Under the heavy base plate of a floor-standing machine, cables run from back to front with nothing below to lie on. They need a support that they can be tied to anywhere along their way.

- It spans two cross tubes of the welded frame, whose facing sides are 706 mm apart. Its centre line lies 18 mm above their underside.
- Bundles up to 9.5 mm thick hang below it. Together they weigh less than 1 kg.
- From 8 to 177 mm in front of the rear tube, the side of a sheet tray stands 8 mm from the centre line. A cable tie must still pass between.
- Ties are cut and renewed in service; no edge may chafe them or the cables.
- Closed cabinet in a clean room, 20 to 25 °C.
- Two per machine, 120 a year.

A plain round bar does this job: a tie closes round it at any point and meets no edge. I saw it from bright S235 bar, 706 long to fill the gap between the cross tubes, weld it at both ends and paint it with the frame.

The diameter is 10. That leaves 8 - 5 = 3 mm beside the tray for a tie; a 14 mm bar would leave only 1.

It is also stiff enough. With 10 N of cable and 4 N of its own weight, and its ends taken as free to turn, it sags 5 x 14 x 706³ / (384 x 210,000 x 491) = 0.6 mm. The welded ends reduce that further. There are no holes or clips, since the ties need none.

CAD program (FreeCAD, mm):

```python
"""Lacing bar, drawn upright: z runs along it, from its end at the rear cross tube to the front one."""

import FreeCAD as App
import Part
from FreeCAD import Vector

ORIGIN = Vector(0, 0, 0)
Z = Vector(0, 0, 1)

SILL_X0, SILL_X1 = 8, 834
CROSS_X1 = 68
CROSS_DX = CROSS_X1 - SILL_X0
CROSS_PITCH = SILL_X1 - CROSS_X1
LACING_D = 10

result = Part.makeCylinder(LACING_D / 2, CROSS_PITCH - CROSS_DX, ORIGIN, Z)
Part.show(result)
```
